The right-hand side of a grill's upright gas burner closes the casing from the radiants' edge to the back, and carries the controls. Coordinates run from the middle of the burner's front, under its floor: x right, y back, z up. The floor's top is at z = 1.2 and the lid's underside at z = 886.2. Strips between the radiants end at x = 90, y = 81. The outer face is at x = 210. Five gas taps with 14 mm necks come through at y = 142, z = 298 to 810 in steps of 128, and a cock, its neck also 14 mm, at z = 170, which may sit 0.7 mm high or low. A 15 mm plug sits at y = 203, z = 60. The handle's M5 screws are at y = 86.5, z = 94 and y = 33.5, z = 186; it is pulled with 100 N. The back sheet, at y = 235, takes four 4.2 mm screws at x = 199, z = 30, 305, 580 and 855. The outer side and the back sheet reach about 110 °C. The radiants' ceramic glows at 850 °C; its face is at y = 88 and its edge at x = 83. Output: 300 a year.

One sheet can wrap the whole side, so the casing has no seams to leak heat between front and back. I use 0.8 mm stainless 304: it needs no paint, and four folds make the tall panel stiff. The outer side sees only 110 °C, but the lip, 7 mm in front of the ceramic, and the cheek get far hotter; 304 scales only above about 850 °C, so a coated sheet or aluminium must not take its place.

From the radiants, a lip runs from x = 81 to 104 and overlaps the strips for welding. A slanted cheek then opens forward to x = 147, so that the heat can spread toward the meat. The front runs on to x = 210, the side goes back to y = 235, and a 22 mm flange turns in for the back sheet.

With so many round holes, the blank is punched on a turret and then folded. The back's screws get 3.3 mm holes with a drawn collar, because 0.8 mm alone holds too little thread. The taps have 15 mm holes and the cock 16 mm, for its uncertain height. The handle's holes are 5.5 mm; its pull needs a backing plate inside.

The part in build123d (millimetres):

```python
"""Right burner side."""

import math
from build123d import *

X, Y, Z = Vector(1, 0, 0), Vector(0, 1, 0), Vector(0, 0, 1)
HIGH = (Align.CENTER, Align.CENTER, Align.MAX)
CUT = Mode.SUBTRACT


def sin(angle):
    return math.sin(math.radians(angle))


def cos(angle):
    return math.cos(math.radians(angle))


def seats(way, points):
    """Places for screws or holes: at each point, with +z along way, out of the work."""
    return [Plane(origin=point, z_dir=way).location for point in points]


THIN = 0.8
WALL = 1.2
BRACKET = 3
CLEAR = {3: 3.4, 4: 4.5, 5: 5.5, 6: 6.6, 8: 9}  # ISO 273 medium
PILOT, COLLAR = 3.3, 1  # core hole of an ST4.2 sheet screw, and the collar drawn round it in thin sheet
BURNER_HALF, BURNER_D, BURNER_H, CHEEK_X, THROAT_X, FACE_Y, OPENING = 210, 235, 887, 147, 104, 80, 81
TAP_Y, TAP_Z = 142, [170 + 128 * k for k in range(6)]
TAPS = [Plane(origin=(BURNER_HALF - THIN, TAP_Y, z), x_dir=Y, z_dir=X).location for z in TAP_Z]
BACK_SCREWS = seats(Y, [(side * (BURNER_HALF - 11), BURNER_D + THIN, z) for side in (-1, 1) for z in (30, 305, 580, 855)])
SIDE_PLUG, NECK_HOLE = seats(X, [(BURNER_HALF, 203, 60)])[0], 15
HANDLE_SPAN = 106
HANDLE = Plane(origin=(BURNER_HALF, 60, 140), x_dir=(0, sin(30), -cos(30)), z_dir=X).location
HANDLE_SCREWS = [HANDLE * Pos(u * HANDLE_SPAN / 2, 0, -THIN - BRACKET) * Rot(180, 0, 0) for u in (-1, 1)]


def holes(places, d, depth, start=0):
    """Holes under places, from start to start + depth below each."""
    with Locations(*[place * Pos(0, 0, -start) for place in places]):
        Cylinder(d / 2, depth, align=HIGH, mode=CUT)


def drawn_holes(places, start):
    """Core holes with their collars, in a thin sheet that lies start below the places."""
    with Locations(*[place * Pos(0, 0, -start) for place in places]):
        Cylinder((PILOT + THIN) / 2, THIN + COLLAR, align=HIGH)
    holes(places, PILOT, THIN + COLLAR, start)


def beside(points, t):
    """The line that runs t to the left of a line through points."""
    path = [Vector(*point) for point in points]
    lefts = [Z.cross(b - a).normalized() for a, b in zip(path, path[1:])]
    return [p + (a + b) * (t / (1 + a.dot(b))) for p, a, b in zip(path, lefts[:1] + lefts, lefts + lefts[-1:])]


def folded(plane, points, t, length):
    """A sheet bent along the plane's normal. One face runs through points, the metal lies to their left; inner radii are t."""
    near, far = [Vector(*point) for point in points], beside(points, t)
    with BuildSketch(plane) as sketch:
        Polygon(*[(p.X, p.Y) for p in near + far[::-1]], align=None)
        for k in range(1, len(near) - 1):
            left_turn = (near[k] - near[k - 1]).cross(near[k + 1] - near[k]).Z > 0
            for corner, radius in zip((near[k], far[k]), (2 * t, t) if left_turn else (t, 2 * t)):
                fillet(sketch.vertices().sort_by_distance(corner)[0], radius)
    extrude(sketch.sketch, length, dir=plane.z_dir)


BURNER_SIDE = [(OPENING, FACE_Y), (THROAT_X, FACE_Y), (CHEEK_X, 0), (BURNER_HALF, 0), (BURNER_HALF, BURNER_D), (BURNER_HALF - 22, BURNER_D)]
side = 1

with BuildPart() as wall:
    folded(Plane.XY.offset(WALL), [(side * x, y) for x, y in BURNER_SIDE[::side]], THIN, BURNER_H - WALL - THIN)
    drawn_holes([place for place in BACK_SCREWS if side * place.position.X > 0], THIN)
    if side > 0:
        holes([*TAPS[1:], SIDE_PLUG], NECK_HOLE, 2, -1)
        holes(TAPS[:1], NECK_HOLE + 1, 2, -1)  # the cock may sit 0.7 high or low
        holes(HANDLE_SCREWS, CLEAR[5], THIN, BRACKET)

result = wall.part
```
